The lid of an oil-filled transformer is bolted down on a rubber gasket. Along each long side, something solid must set how far the rubber is squeezed, however hard the bolts are tightened.

- Datum: the lid's long edge, y inward; the lid is 1,680 long.
- The rim below is flat from y 0 to 50.
- The gasket is 5 thick and lies from y 30 to 48. It should be squeezed by 20%.
- Thirteen M10 bolts pass down at y 18, 129 apart, symmetrical about the middle.
- On the short sides, similar stops end at y 50. Their outer edges are 8 from the lid's ends. Rain that gets under the lid must run out at the corners.
- Outdoors, with oil to 100 °C inside.
- Two in each transformer, 600 a year.

Thickness is what this part is for. A gasket of 5 mm squeezed by 20% is 4 mm high, so the stop is 4 mm flat bar. Once the lid touches it, further tightening presses steel on steel and leaves the rubber alone.

It is 20 mm wide and centred on the bolts, from y 8 to 28. The bolts then clamp straight through it and don't bend the lid, and the gasket has 2 mm beside it to spread into. Squeezed to 4 mm, its 18 mm of width become 18 × 5 / 4 = 22.5 mm, about 2.25 mm more on each side, so the rubber fills that gap and comes to rest against the stop. What finds no room there spreads inward. Thirteen 11 mm holes clear the M10 bolts.

At 1,664 mm long it ends level with the outer edges of the short sides' stops, so the lid's corners are supported too. Between it and each of those stops, 22 mm stays open as a drain.

Rain that creeps in past the bolts doesn't reach these drains, because the squeezed rubber closes its way along the stop. As drawn, that need is missed. The gasket must be cut 14 mm wide, to lie from y 34 to 48. Squeezed, it becomes 14 × 5 / 4 = 17.5 mm wide, 1.75 mm more on each side, and 6 − 1.75 = 4.25 mm stays free beside the stop for the water.

Cold-drawn S235 bar is sawn and drilled, then painted after it is welded to the rim. Its thickness is true to 0.1 mm. Hot-rolled flat bar may be 0.5 mm off, and the squeeze would then lie anywhere from 10 to 30%.

The part in build123d (millimetres):

```python
"""Long gasket stop.

Here y runs along the stop and x across it. The origin is the middle of its underside, 18 in from the lid's long edge.
"""

from build123d import *

RIGHT = (1, 0, 0)
BACK = (0, 1, 0)
UP = (0, 0, 1)
CUT = Mode.SUBTRACT


def row(count, pitch, middle=0):
    return [middle + (k - (count - 1) / 2) * pitch for k in range(count)]


CLEAR = {4: 4.5, 5: 5.5, 6: 6.6, 8: 9, 10: 11, 12: 13.5, 14: 15.5, 16: 17.5}
DEPTH = 2000
MID_Y = DEPTH / 2
TANK_Y = 200
RIM_OUT = 40
RIM_HOLE = 18
GASKET_STOP = (20, 4)
LID_HALF = MID_Y - TANK_Y + RIM_OUT
SIDE_BOLT_Y = row(13, 129)


def block(x, y, z, mode=Mode.ADD):
    """A box between limits; one number is a width about zero."""
    limits = [sorted(v) if isinstance(v, (tuple, list)) else (-v / 2, v / 2) for v in (x, y, z)]
    with Locations(tuple((a + b) / 2 for a, b in limits)):
        Box(*[b - a for a, b in limits], mode=mode)


def toward(point, way):
    """The place at point whose z runs along way."""
    return Plane(point, x_dir=BACK if abs(Vector(way).X) > 0.9 else RIGHT, z_dir=way).location


def boss(d, points, way, length, mode=Mode.ADD):
    with Locations(*[toward(p, way) for p in points]):
        Cylinder(d / 2, length, align=(Align.CENTER, Align.CENTER, Align.MIN), mode=mode)


def drill(d, points, way, depth):
    boss(d, points, way, depth, CUT)


wide, thick = GASKET_STOP
with BuildPart() as part:
    block(wide, 2 * (LID_HALF - RIM_HOLE) + wide, (0, thick))
    drill(CLEAR[10], [(0, y, 0) for y in SIDE_BOLT_Y], UP, thick)

result = part.part
```
